This is the body of an optical dividing head. Measure y from its front face and z from its sole; the spindle's axis is at z 150. Bearings 80 mm across hold the spindle: a thrust pair at y 4 to 36 and a floating one at 230 to 248. A 72 mm lip seal at y 138 to 146 parts the optics from the greased worm. The worm's carrier, 56 mm across, enters from the left at y 177, z 100 and swings 40 degrees. An optical bridge seats at y 42; its light leaves leftward at y 114, z 195. Bridge and 144 mm glass circle go in from the right. A rear brake reacts 30 N m. M12 bolts hold it to a 14 mm T-slot. Loads: 500 N thrust, 400 N of work carried between this head's centre and the tailstock's, 800 N at the worm. Expect oil splash and iron dust. 200 a year.

Bosses, a partition and two closed rooms call for a cored sand casting in iron, aged and bored.

The 10 mm partition carries the seal and keeps grease from the optics. Each room has its own window in the right wall, 206 mm high, so the bridge and circle go in whole.

The front boss is 42 mm deep, to the bridge's seat. The 80 mm bore stops at y 36 and goes on at 72 mm, leaving a shoulder for the thrust pair. The same 72 mm bore runs through the partition as the seal's seat, so both are cut from the front in line.

The carrier's bore is 73 mm long in an 84 mm boss, to hold the worm square. A sector pocket above it gives a stop pin room for the swing.

The bolts' nuts sit in pockets outside the rooms. Their slots are open to the ends, so the bolts slide out.

CAD program (CadQuery, mm):

```python
"""Housing."""

import cadquery as cq
from math import cos, hypot, radians, sin

PITCH = {3: 0.5, 4: 0.7, 5: 0.8, 6: 1, 8: 1.25, 10: 1.5, 12: 1.75, 16: 2}
CENTRE_H = 150
BREAK = 0.4  # on cut edges that a hand meets
SLOT_W = 14
TENON_SEAT = 7
HEAD_W, HEAD_L, HEAD_H, HEAD_EDGE = 244, 250, 245, 2.5
WALL, SOLE, FRAME, CORE_R, CAST_STOCK = 12, 16, 14, 4, 3
PARTITION, WORM_WALL = (137, 147), 20  # the partition keeps the worm's grease from the optics
BORE_D = 80
SEAL_D = 72
BOSS_D = 112
FRONT_BOSS = 42
REAR_BOSS = 24
RING_PCD = 94
POCKET_W, POCKET_H, POCKET_L, BOLT_Y, BOLT_HOLE = 70, 21, 34, 18, 13.5
HEAD_TENONS = (60, HEAD_L - 60)
PLUG_X, PLUG_Z = 83, 45
COVER_L, COVER_H, COVER_T, COVER_R, COVER_Z, COVER_GAP, LEDGE = 230, 228, 4, 6, 124, 0.6, 11
COVER_SCREWS = [(u, v) for u in (-88, 88) for v in (-108, 108)] + [(-109, 22), (109, 22)]
SWITCHES = ((86, -19), (94, -93))
SWITCH_ROOM = 24  # in the wall behind the cover
FRONT_BEARING = (50, 59.6, BORE_D, 32)
SPACER_L = 50
WHEEL_T = 20
FRONT_Y = 4
FRONT_SPACER = 30
HUB_L = 44
FRONT_END = FRONT_Y + FRONT_BEARING[3]
HUB_Y = FRONT_END + FRONT_SPACER
WHEEL_Y = HUB_Y + HUB_L + SPACER_L + WHEEL_T / 2
BRAKE_PCD = 112
BRAKE_LEADS = 47
CAP_PCD = 144
MAIN = (1.5, 50, 25)
ECCENTRIC = 7
SWING = 40
WEAR = 4
WORM_Z = CENTRE_H - (MAIN[0] * MAIN[1] + MAIN[2]) / 2
CARRIER_W = 45
CARRIER_D = 56
CARRIER_BOSS = 84
DOG_W = 80
STOP_W = 111
STOP_R = 34
SEAT_W = HEAD_W / 2 - COVER_T
HOOD_Y = 114
HOOD_Z = 143
HOOD_SCREWS, LIGHT_WINDOW = ((24, 70), (24, 10), (-14, 10)), (34, 38, 52)
READ_ANGLE = 22
BRIDGE_PCD = 98
CLAMP_PITCH = 4
TERMINAL_END = 9
HEAD_POLES = 4
HEAD_TERMINALS = (72, 85)
INLET, HEAD_EARTH, WIRE_HOLE, BRAKE_HOLE = (60, 60), (20, 110), 10, 7
WIRE_WAYS = (INLET, (PLUG_X, PLUG_Z))  # in the partition, drilled through the holes of the gland and the right screw plug
CLIPS = ((30, 63, 180), (-55, 63, 180), (78, 203, 135))


def polar(r, angle):
    return cq.Vector(r * cos(radians(angle)), r * sin(radians(angle)))


def tapped(body, plane, points, d, depth):
    """Blind threads below a plane, with their core holes two and a half pitches deeper."""
    pitch = PITCH[d]
    return (
        body.copyWorkplane(cq.Workplane(plane))
        .pushPoints(points)
        .cboreHole(d - pitch, d, depth, depth + 2.5 * pitch)
    )


def block(x, y, z):
    """A box between two values of x, y and z."""
    size, corner = [abs(b - a) for a, b in (x, y, z)], [min(pair) for pair in (x, y, z)]
    return cq.Workplane("XY").box(*size, centered=False).translate(tuple(corner))


CARRIER_Y = WHEEL_Y + ECCENTRIC
SIDE_FACE = cq.Plane((-SEAT_W, HEAD_L / 2, COVER_Z), (0, -1, 0), (-1, 0, 0))
CARRIER_FACE = cq.Plane((-SEAT_W, CARRIER_Y, WORM_Z), (0, -1, 0), (-1, 0, 0))
RIGHT_FACE = cq.Plane((HEAD_W / 2, HEAD_L / 2, COVER_Z), (0, 1, 0), (1, 0, 0))
HOOD_UV = (HEAD_L / 2 - HOOD_Y, HOOD_Z - COVER_Z)
STOP_POCKET = [polar(r, a) + polar(2.5 * abs(side), a + 90 * side) for r, a, side in (
    (20, 90 + WEAR, 1), (41, 90 + WEAR, 1), (41, 90 - SWING / 2, 0), (41, 90 - SWING, -1), (20, 90 - SWING, -1))]
RING_SCREWS, BRAKE_SCREWS = ([polar(pcd / 2, a) for a in range(45, 360, 90)] for pcd in (RING_PCD, BRAKE_PCD))
CAP_SCREWS = [polar(CAP_PCD / 2, a) for a in range(0, 360, 90)]
BRIDGE_SCREWS = [polar(BRIDGE_PCD / 2, a - READ_ANGLE) for a in (40, 140, 220, 320)]
SERVICE_SCREWS = COVER_SCREWS + [((sum(PARTITION) - HEAD_L) / 2, v) for _, v in COVER_SCREWS[:2]]
REAR_SETS = ((DOG_W, WORM_Z, 26), (STOP_W, WORM_Z + STOP_R, 45))  # carrier screw and stop screw, with the depth of their counterbores


def terminal_holes(poles, place=(0, 0)):
    """The two fixing holes of a terminal block."""
    return [(place[0] + s * (poles * CLAMP_PITCH + TERMINAL_END / 2), place[1]) for s in (-1, 1)]


SOLE_HOLES = [*terminal_holes(HEAD_POLES, HEAD_TERMINALS), HEAD_EARTH, *[(x, y) for x, y, _ in CLIPS]]  # tapped M4


def service_window(y):
    """The opening of a room in the right wall."""
    half = COVER_H / 2 - LEDGE
    return (
        block((HEAD_W / 2 - FRAME - CORE_R, HEAD_W / 2 + CAST_STOCK), y, (COVER_Z - half, COVER_Z + half))
        .edges("|X")
        .fillet(COVER_R)
    )


def carrier_boss():
    """The boss of the worm carrier, with its ribs to the sole and to the rear wall."""
    x = (-SEAT_W, -CARRIER_W)
    foot, rib = (WALL + 4) / 2, (WALL + 8) / 2

    def in_corner(edge):
        c = edge.Center()
        on_boss = abs(hypot(c.y - CARRIER_Y, c.z - WORM_Z) - CARRIER_BOSS / 2) < 0.01
        return on_boss and c.y > CARRIER_Y - CARRIER_BOSS / 3

    return (
        cq.Workplane(CARRIER_FACE)
        .circle(CARRIER_BOSS / 2)
        .extrude(CARRIER_W - SEAT_W)
        .union(block(x, (CARRIER_Y - foot, CARRIER_Y + foot), (0, WORM_Z)))
        .union(block(x, (CARRIER_Y, HEAD_L), (WORM_Z - rib, WORM_Z + rib)))
        .edges("|X")
        .filter(in_corner)
        .fillet(CORE_R + 2)
    )


def housing_room():
    """The two cored rooms and their openings; stock stays on the seat of the bridge."""
    pocket = cq.Workplane("XY").box(
        POCKET_W + 20, 2 * POCKET_L + 20, SOLE + POCKET_H + 10, centered=(True, True, False)
    )
    front_boss = cq.Workplane("XZ", origin=(0, 0, CENTRE_H)).circle(BOSS_D / 2).extrude(-FRONT_BOSS - CAST_STOCK)
    rear_boss = cq.Workplane("XZ", origin=(0, HEAD_L, CENTRE_H)).circle(BOSS_D / 2).extrude(REAR_BOSS)
    front_room = (
        block((FRAME - HEAD_W / 2, HEAD_W / 2 - FRAME), (WALL, PARTITION[0]), (SOLE, HEAD_H - WALL))
        .cut(front_boss)
        .cut(pocket)
        .edges()
        .fillet(CORE_R)
        .union(service_window(((HEAD_L - COVER_L) / 2 + LEDGE, PARTITION[0])))
    )
    rear_room = (
        block((WORM_WALL - HEAD_W / 2, HEAD_W / 2 - FRAME), (PARTITION[1], HEAD_L - WALL), (SOLE, HEAD_H - WALL))
        .cut(rear_boss)
        .cut(pocket.translate((0, HEAD_L, 0)))
        .edges()
        .fillet(CORE_R)
        .union(service_window((PARTITION[1], (HEAD_L + COVER_L) / 2 - LEDGE)))
        .cut(carrier_boss())
    )
    return front_room.union(rear_room)


def housing_outside():
    return block((-HEAD_W / 2, HEAD_W / 2), (0, HEAD_L), (0, HEAD_H)).edges().chamfer(HEAD_EDGE)


front, front_axis = (cq.Plane((0, 0, z), (1, 0, 0), (0, -1, 0)) for z in (0, CENTRE_H))
rear, rear_axis = (cq.Plane((0, HEAD_L, z), (1, 0, 0), (0, 1, 0)) for z in (0, CENTRE_H))

housing = housing_outside().cut(housing_room())
housing = housing.cut(block(
    (-BOSS_D / 2 - 1, BOSS_D / 2 + 1),
    (FRONT_BOSS, FRONT_BOSS + CAST_STOCK),
    (CENTRE_H - BOSS_D / 2 - 1, CENTRE_H + BOSS_D / 2 + 1),
))
housing = housing.cut(
    cq.Workplane(SIDE_FACE)
    .rect(COVER_L + 2 * COVER_GAP, COVER_H + 2 * COVER_GAP)
    .extrude(COVER_T)
    .edges("|X")
    .fillet(COVER_R + COVER_GAP)
)
for y in (0, HEAD_L):
    housing = housing.cut(
        cq.Workplane("XZ", origin=(0, y, SOLE + POCKET_H / 2))
        .slot2D(POCKET_W, POCKET_H)
        .extrude(POCKET_L, both=True)
    )
housing = (
    housing.copyWorkplane(cq.Workplane(front))
    .pushPoints([(-PLUG_X, PLUG_Z), (PLUG_X, PLUG_Z)])  # closed by screw plugs
    .cboreHole(12, 18, 2.5, WALL)
)
for w, z, deep in REAR_SETS:
    housing = (
        housing.copyWorkplane(cq.Workplane(rear))
        .pushPoints([(-w, -z)])
        .cboreHole(8, 9, deep, HEAD_L - CARRIER_Y)
    )
rims = [
    edge
    for wall in ("<X", "<Y", ">Y")
    for wire in housing.faces(wall).val().innerWires()
    for edge in wire.Edges()
]
housing = housing.newObject(rims).chamfer(BREAK)

# switches, hood and light window in the left wall
housing = housing.cut(
    cq.Workplane(SIDE_FACE)
    .pushPoints(SWITCHES)
    .circle(SWITCH_ROOM / 2)
    .extrude(-FRAME)
)
housing = housing.cut(
    cq.Workplane(SIDE_FACE)
    .pushPoints([(HOOD_UV[0] + u, HOOD_UV[1] + v) for u, v in HOOD_SCREWS])
    .circle(2.25)
    .extrude(-FRAME)
)
housing = housing.cut(
    cq.Workplane(SIDE_FACE)
    .center(HOOD_UV[0], HOOD_UV[1] + LIGHT_WINDOW[2])
    .rect(*LIGHT_WINDOW[:2])
    .extrude(-FRAME)
    .edges("|X")
    .fillet(6)
)
for face, screws in ((SIDE_FACE, COVER_SCREWS), (RIGHT_FACE, SERVICE_SCREWS)):
    housing = tapped(housing, face, screws, 4, 10)

# worm carrier and its stop
housing = housing.cut(
    cq.Workplane(CARRIER_FACE).circle(CARRIER_D / 2).extrude(CARRIER_W - SEAT_W - 1)
)
housing = housing.cut(
    cq.Workplane(CARRIER_FACE)
    .polyline(STOP_POCKET)
    .close()
    .extrude(STOP_W - SEAT_W - 5)
    .edges("|X")
    .fillet(2.5)
)

# front bore
housing = (
    housing.copyWorkplane(cq.Workplane(front_axis))
    .pushPoints([(0, 0)])
    .cboreHole(SEAL_D, BORE_D, FRONT_END, PARTITION[1] + 1)
)
housing = tapped(housing, front_axis, RING_SCREWS, 5, 14)
housing = (
    housing.copyWorkplane(cq.Workplane(front_axis))
    .pushPoints(BRIDGE_SCREWS)
    .cboreHole(5.5, 10, 6, FRONT_BOSS)
)

# rear bore
housing = (
    housing.copyWorkplane(cq.Workplane(rear_axis))
    .pushPoints([(0, 0)])
    .hole(BORE_D, REAR_BOSS + 1)
)
housing = tapped(housing, rear_axis, BRAKE_SCREWS, 5, 9.5)
housing = (
    housing.copyWorkplane(cq.Workplane(rear_axis))
    .pushPoints(CAP_SCREWS)
    .hole(5, WALL)
    .copyWorkplane(cq.Workplane(rear_axis))
    .pushPoints([(0, BRAKE_LEADS)])
    .hole(BRAKE_HOLE, REAR_BOSS + 1)
    .copyWorkplane(cq.Workplane(rear))
    .pushPoints([(INLET[0], -INLET[1])])
    .hole(12, WALL)
)
housing = (
    housing.copyWorkplane(cq.Workplane("XZ", origin=(0, PARTITION[0], 0)))
    .pushPoints(WIRE_WAYS)
    .hole(WIRE_HOLE, PARTITION[1] - PARTITION[0])
)

# sole
housing = housing.cut(cq.Workplane("XY").box(SLOT_W, 2 * HEAD_L, 2 * TENON_SEAT))
housing = housing.cut(
    cq.Workplane("XY")
    .pushPoints([(0, 0), (0, HEAD_L)])  # open to the ends, so that the bolts slide out and the head lifts off
    .slot2D(2 * BOLT_Y + BOLT_HOLE, BOLT_HOLE, 90)
    .extrude(SOLE + 1)
)
housing = housing.cut(
    cq.Workplane("XY").pushPoints([(0, y) for y in HEAD_TENONS]).circle(2.5).extrude(SOLE + 1)
)
housing = housing.cut(
    cq.Workplane("XY").pushPoints(SOLE_HOLES).circle(2).extrude(SOLE + 1)
)

result = housing
```
